The rear wall of our instrument's hood has a service opening, 360 mm wide and 520 mm high with 10 mm corner radii, in flat 1.5 mm painted steel. Design what closes it.

A technician opens it a few times a year with a hand tool to reach a belt, sensors and rails. Only 24 V parts lie behind it. It carries no load, but must not rattle or gape, and it is wiped with 70% ethanol.

Seen from the opening's edges, another opening in the wall starts 29 mm to one side, and the deck lies 31 mm below. The wall can take threads anywhere round the opening. Volume is 150 a year.

A flat cover laid over the outside of the wall needs no hinge, flange or bend. I cut it by laser from the wall's own 1.5 mm DC01 steel and powder coat it to match.

It laps the opening by 20 mm all round, so it measures 400 x 560 mm. That stays 9 mm short of the neighbouring opening and 11 mm above the deck, and leaves room for a row of screws on solid wall.

Six 4.5 mm holes take M4 screws, three down each long side and 240 mm apart. They lie 10 mm from the cover's edge and 10 mm outside the opening, in the middle of the lap. The short sides have none; the end screws are 40 mm from them. Corners are rounded to 10 mm, so no sharp point meets a hand.

The part in CadQuery (millimetres):

```python
"""Hatch; the origin is the opening's centre on the wall's outer face, and z points outward."""

import cadquery as cq

SHEET = 1.5  # thickness
HATCH_W = 360
HATCH_H = 520
HATCH_LAP = 20
CLEAR = {2: 2.4, 3: 3.4, 4: 4.5, 5: 5.5}
HATCH_SCREWS = [(i * (HATCH_W + HATCH_LAP) / 2, j * (HATCH_H / 2 - HATCH_LAP)) for i in (-1, 1) for j in (-1, 0, 1)]

hatch = (
    cq.Workplane("XY")
    .rect(HATCH_W + 2 * HATCH_LAP, HATCH_H + 2 * HATCH_LAP)
    .extrude(SHEET)
    .edges("|Z")
    .fillet(10)
    .faces(">Z")
    .workplane(origin=(0, 0, SHEET))
    .pushPoints(HATCH_SCREWS)
    .hole(CLEAR[4])
)

result = hatch
```
